A laser scanner looks out of a slot in a mobile robot's nose, and something must carry it from the floor of the chassis. The scanner's vertical axis is the datum, heights are from the ground.

The scanner weighs 260 g and has a 60 mm square base, which must be at 120. It has four M3 threads on a 46 square, and a 16 mm round plug, 8 long, that points down from its middle; two leads go from there toward the tail.

The chassis plate lies from 61 to 65. It has an opening 65 lengthwise by 75 crosswise, and four M4 threads on 40 lengthwise by 90 crosswise. Scanner and support go in together from below, and come out the same way for repair. The beam must be adjustable to level, from below. Nothing may hang lower than 50. Dry indoor use. One per robot, 300 a year.

Fitting from below means that the feet lie under the chassis plate and the rest passes up through its opening. A top-hat bracket does this: 60 long and 70 across its legs, so 2.5 is free all round in the opening.

It is DC01, 1.5 thick, laser cut, bent four times and zinc plated. The scanner weighs only 260 g, and the legs stand just outside its base.

For levelling, each foot screw goes through a 4 mm rubber washer between foot and plate, squeezed to about 3.2. Half a turn moves a foot by 0.35, which over 40 mm tilts the beam by 0.5 degrees. With the washers at 3.2 the feet's underside is at 56.3, so the bracket is 63.7 high, and button heads under it end at 54.

A 24 mm hole in the top passes the plug. The hat is open at both ends, so the leads run straight out toward the tail.

The part in build123d (millimetres):

```python
"""Scanner bracket, about the scanner's axis. Its feet stand on z = 0, which is 56.3 above the ground."""

from build123d import *

SHEET = 1.5
CLEAR = {3: 3.4, 4: 4.5, 6: 6.6}
SCANNER_Z = 120
SCANNER_PITCH = 46
SCANNER_PLUG = (16, 8)
BRACKET = (60, 70, 19)  # along x, across the legs, foot
BRACKET_FEET = (40, 90)
LEVELLER_FITTED = 3.2
BASE_LOW = 61
BRACKET_LOW = BASE_LOW - LEVELLER_FITTED - SHEET


def bent(points, thickness, plane):
    """The section of a sheet with square bends, from the corners of its middle line."""
    line = [Vector(p) for p in points]
    ways = [(b - a).normalized() for a, b in zip(line, line[1:])]
    aside = [Vector(-w.Y, w.X) * thickness / 2 for w in (ways[0], *(a + b for a, b in zip(ways, ways[1:])), ways[-1])]
    with BuildSketch(plane) as section:
        Polygon(*[p - n for p, n in zip(line, aside)], *[p + n for p, n in zip(line, aside)][::-1], align=None)
        for corner, a, b in zip(line[1:], ways, ways[1:]):
            for side, radius in ((1, thickness), (-1, 2 * thickness)):
                fillet(section.vertices().sort_by_distance(corner + (b - a) * side * thickness / 2)[0], radius)
    return section.sketch


def hat(width, height, foot):
    """The section of a top-hat bracket across y, standing on z = 0."""
    leg, low, high = (width - SHEET) / 2, SHEET / 2, height - SHEET / 2
    toe = width / 2 + foot
    return bent([(-toe, low), (-leg, low), (-leg, high), (leg, high), (leg, low), (toe, low)], SHEET, Plane.YZ)


with BuildPart() as bracket:
    extrude(hat(BRACKET[1], SCANNER_Z - BRACKET_LOW, BRACKET[2]), amount=BRACKET[0] / 2, both=True)
    with GridLocations(*BRACKET_FEET, 2, 2):
        Hole(CLEAR[4] / 2)
    with GridLocations(SCANNER_PITCH, SCANNER_PITCH, 2, 2):
        Hole(CLEAR[3] / 2)
    Hole(SCANNER_PLUG[0] / 2 + 4)

result = bracket.part
```
